This is the inner layer of a toy robot's side wall. It closes the chassis, steadies the servo and shows the customer's green through a slot in the white plate outside it; the colour must not rub off. Datum: the axle; y rearward, z up.

- White plate: front edge 32.7 from the axle, leaning back 14°; rear edge at y = 36.4 level with the axle, leaning back 11°; top at z = 32.5, corners R34 front and R13 rear. Its lower edge is at z = -22.7 between a front foot and a rear skid; below z = -19.7 the rear edge slants in to the skid's sole, at y = 20.5, z = -26.9. Stay inside it. The floor is 28 below the axle.
- Base, 3 thick, centred on z = -18.7: tabs 8 long at y = ±14, M2 screws at y = -29.5 and 27.5.
- In a frame leaning back 14°: servo collar 11.8 across on the axle, with a 5.6 boss 6.7 above it; 3 mm plates 18.55 above and 7.85 below, with tabs 6 long, 19.5 back; one M2 screw 12 back in the upper plate.

20,000 a year, left and right.

Colour that cannot rub off means colour right through the material, so the plate is cut from green 3 mm acrylic. A laser makes the outline and all openings in one pass.

The outline follows the white plate's front, top and rear edges, and the two layers read as one wall. The lower edge stops at z = -22.7, which keeps it off the floor.

A keyhole takes the servo's collar in a 12.0 circle, with 0.2 of play, and the boss in a looser 6.4 one. The collar does the locating. Slots for the tabs are 3.2 wide and 0.2 longer than the tabs, with relieved corners. The two for the leaning plates are turned 14° to match.

Three 2.2 holes pass the M2 screws. All features go straight through, so turning the plate over gives the other side.

The model, in CadQuery:

```python
"""Inner plate, lying flat: the sketch's x is the brief's y, and its y is the brief's z, counted from 26.7 below the axle."""

import math
import cadquery as cq

SHEET = 3  # chassis and wheels: extruded acrylic to ISO 7823-2, 2.85 to 3.15, which every slot takes
PLAY = 0.2  # in tab and slot joints
RELIEF = 0.5  # radius in the corners of slots
M2_CLEAR = 2.2
AXLE_Z = 26.7  # the wheels reach below the feet, so that they always carry
LEAN = 14  # of the nose, the servo and the plates above and below it
NOSE = 32.7  # from the axle, square to the nose
TOP_Z = 59.2
ARCH_R = 34
TAIL_Y = 31.2  # where the rear edge would meet z = 0
TAIL_LEAN = 11
TAIL_R = 13
TAIL_Z = 7  # where the rear edge turns toward the skid
SILL_Z = 4  # lower edge between the feet
INNER_TOE_R = 3
SKID_Y = (16.5, 20.5)  # sole of the rear skid
SKID_Z = -0.2  # 1.8 above the floor, as the chassis stands 2° nose-down, so that the wheels keep their load at a mat's edge or a ramp's foot
BASE_Z = 6.5
SIDE_SCREW_Y = (-29.5, 27.5)
SIDE_SCREW_Z = BASE_Z + SHEET / 2
SIDE_TAB_Y = (-14, 14)
TAB = 8  # length of a tab
PEN_TAB_Y, PEN_TAB = 19.5, 6
TIE_Y = 12  # the screw through this plate into the upper leaning plate
SERVO_L = 23.2
SERVO_W = 12.5
SERVO_END = SERVO_W / 2  # from the output to the near end
COLLAR_D = 11.8
BUMP_D, BUMP_X = 5.6, -6.7  # cover of the gear pin
UPPER_Z, LOWER_Z = SERVO_L - SERVO_END + (SHEET + PLAY) / 2, -SERVO_END - (SHEET + PLAY) / 2  # the leaning plates' middles, above the axle


def tan(degrees):
    return math.tan(math.radians(degrees))


def cos(degrees):
    return math.cos(math.radians(degrees))


def sin(degrees):
    return math.sin(math.radians(degrees))


def nose(z, inset=0, lean=LEAN):
    """The point at height z on the front edge."""
    return (z - AXLE_Z) * tan(lean) - (NOSE - inset) / cos(lean), z


def tail(z, inset=0):
    """The point at height z on the rear edge."""
    return TAIL_Y - inset + z * tan(TAIL_LEAN), z


def by_axle(back, up):
    """The side-view point that lies so far behind the axle and so far above it, in the frame that leans back."""
    return back * cos(LEAN) + up * sin(LEAN), AXLE_Z - back * sin(LEAN) + up * cos(LEAN)


def outline(*corners):
    """A sheet with corners (x, y, radius), given anticlockwise."""
    sheet = cq.Workplane("XY").polyline([corner[:2] for corner in corners]).close().extrude(SHEET)
    for x, y, radius in corners:
        sheet = sheet.edges(cq.selectors.NearestToPointSelector((x, y, SHEET / 2))).fillet(radius)
    return sheet


def slot(length, center, angle=0):
    """The cutter of the slot for a tab of this length, with relieved corners."""
    return (
        cq.Workplane("XY", origin=(*center, 0))
        .transformed(rotate=(0, 0, angle))
        .rect(length + PLAY, SHEET + PLAY)
        .extrude(SHEET)
        .rarray(length + PLAY, SHEET + PLAY - 2 * RELIEF, 2, 2)
        .circle(RELIEF)
        .extrude(SHEET)
    )


heel = SKID_Y[1] + (tail(TAIL_Z)[0] - SKID_Y[1]) * (SILL_Z - SKID_Z) / (TAIL_Z - SKID_Z)
plate = outline((*nose(SILL_Z), INNER_TOE_R), (heel, SILL_Z, INNER_TOE_R), (*tail(TAIL_Z), INNER_TOE_R),
                (*tail(TOP_Z), TAIL_R), (*nose(TOP_Z), ARCH_R))

# keyhole that holds the servo's collar
plate = plate.pushPoints([by_axle(0, 0)]).circle((COLLAR_D + PLAY) / 2).cutThruAll()
plate = plate.pushPoints([by_axle(0, -BUMP_X)]).circle(BUMP_D / 2 + 2 * PLAY).cutThruAll()

# for the tabs of base and leaning plates
for y in SIDE_TAB_Y:
    plate = plate.cut(slot(TAB, (y, SIDE_SCREW_Z)))
for z in (UPPER_Z, LOWER_Z):
    plate = plate.cut(slot(PEN_TAB, by_axle(PEN_TAB_Y, z), -LEAN))

plate = (
    plate.pushPoints([*[(y, SIDE_SCREW_Z) for y in SIDE_SCREW_Y], by_axle(TIE_Y, UPPER_Z)])
    .circle(M2_CLEAR / 2)
    .cutThruAll()
)

result = plate
```
